To grip 1.75 mm filament against a driven gear, a printer's feeder needs a lever that carries a sprung roller and opens by thumb; two are made a year, and it works at about 50 °C. From the gear's axis at the motor's face, the filament runs along x at y 6.2, z 15; the lever swings on a sleeve, 6 mm across and 12 mm long, at x 15.5, y 15.5, between a deck at z 9 and a washer at z 21; the roller, a 10 × 4 mm bearing between two 0.5 mm shims, turns on a 3 × 12 mm pin at x 0, y 12. A spring 7.5 mm across pushes toward −y with 23 N at x −16, z 15, from y 18.5, and a filament guide fills the space up to y 9.7 from x −22 to −5.5 and from x 5.5 on; between them it is open for gear and roller.

The spring acts 31.5 mm from the pivot and the roller 15.5 mm, so 23 N becomes 47 N on the filament. The lever is a straight bar, 10 mm wide and 11.4 mm high, with 0.3 mm of play to deck and washer. Its tail runs on to x −41, and about 14 N of thumb force near its end starts to open it.

Roller and shims sit in a 5.4 mm high slot, with 0.4 mm to spare. The pin goes in from below into a blind hole, and the deck then shuts it in, so it needs no clip. A 2 mm hole above lets it be pushed out again. Since the pin is longer than the bar is high, a small boss round it rises above the lever.

A pocket 2 mm deep keeps the spring in place.

The lever is printed flat and solid in PETG, which stands 50 °C; the pin's holes are drilled in line afterwards.

CAD program (FreeCAD, mm):

```python
"""Feeder lever. The roller's pin goes in from below, where the body's deck shuts it in."""

import FreeCAD as App
import Part
from FreeCAD import Vector

PLAY = 0.3  # a side, round what slides in a print; on the pivot's sleeve, across
SHIM_T = 0.5
MOTOR_PITCH = 31
MOTOR_HOLES = [(i * MOTOR_PITCH / 2, j * MOTOR_PITCH / 2) for i in (-1, 1) for j in (-1, 1)]
FILAMENT_D = 1.75
FILAMENT_Z = 15
GEAR_D = 11
BITE = 0.2  # the sprung roller presses the filament so far onto the teeth
FILAMENT_Y = (GEAR_D + FILAMENT_D) / 2 - BITE
ROLLER_D = 10
ROLLER_T = 4
ROLLER_SEAT = 3.1
ROLLER_PIN_L = 12
ROLLER_Y = FILAMENT_Y + (FILAMENT_D + ROLLER_D) / 2
FEED_DECK = 9
FEED_TOP = 21
LEVER_Y, LEVER_W, LEVER_TAIL, SLEEVE_D = MOTOR_PITCH / 2, 10, -36, 6
SPRING_X = -16
SPRING_D = 7.5
SPRING_SEAT = 2
SPRING_Y = LEVER_Y + LEVER_W / 2 - SPRING_SEAT


def rod(d, z0, z1, at):
    return Part.makeCylinder(d / 2, z1 - z0, Vector(at[0], at[1], z0))


def slot(x0, x1, y, width, z):
    r = width / 2
    a, b = Vector(x0, y - r, z), Vector(x1, y - r, z)
    c, d = Vector(x1, y + r, z), Vector(x0, y + r, z)
    return Part.Face(Part.Wire([
        Part.LineSegment(a, b).toShape(),
        Part.Arc(b, Vector(x1 + r, y, z), c).toShape(),
        Part.LineSegment(c, d).toShape(),
        Part.Arc(d, Vector(x0 - r, y, z), a).toShape(),
    ]))


low, high, pivot, roller = FEED_DECK + PLAY, FEED_TOP - PLAY, MOTOR_HOLES[-1], (0, ROLLER_Y)
gap, seat = ROLLER_T / 2 + SHIM_T + 0.2, low + ROLLER_PIN_L + PLAY

lever = slot(LEVER_TAIL, LEVER_Y, LEVER_Y, LEVER_W, low).extrude(Vector(0, 0, high - low))
lever = lever.fuse(rod(8.4, low, seat + 1.5, roller)).removeSplitter()
for tool in (
    rod(ROLLER_D + 1, FILAMENT_Z - gap, FILAMENT_Z + gap, roller),
    rod(ROLLER_SEAT, low, seat, roller),
    rod(2, seat, seat + 1.5, roller),  # to push the pin out
    rod(SLEEVE_D + PLAY, low, high, pivot),
    Part.makeCylinder(SPRING_D / 2 + PLAY, SPRING_SEAT,
                      Vector(SPRING_X, SPRING_Y, FILAMENT_Z), Vector(0, 1, 0)),
):
    lever = lever.cut(tool)

result = lever.removeSplitter()
Part.show(result)
```
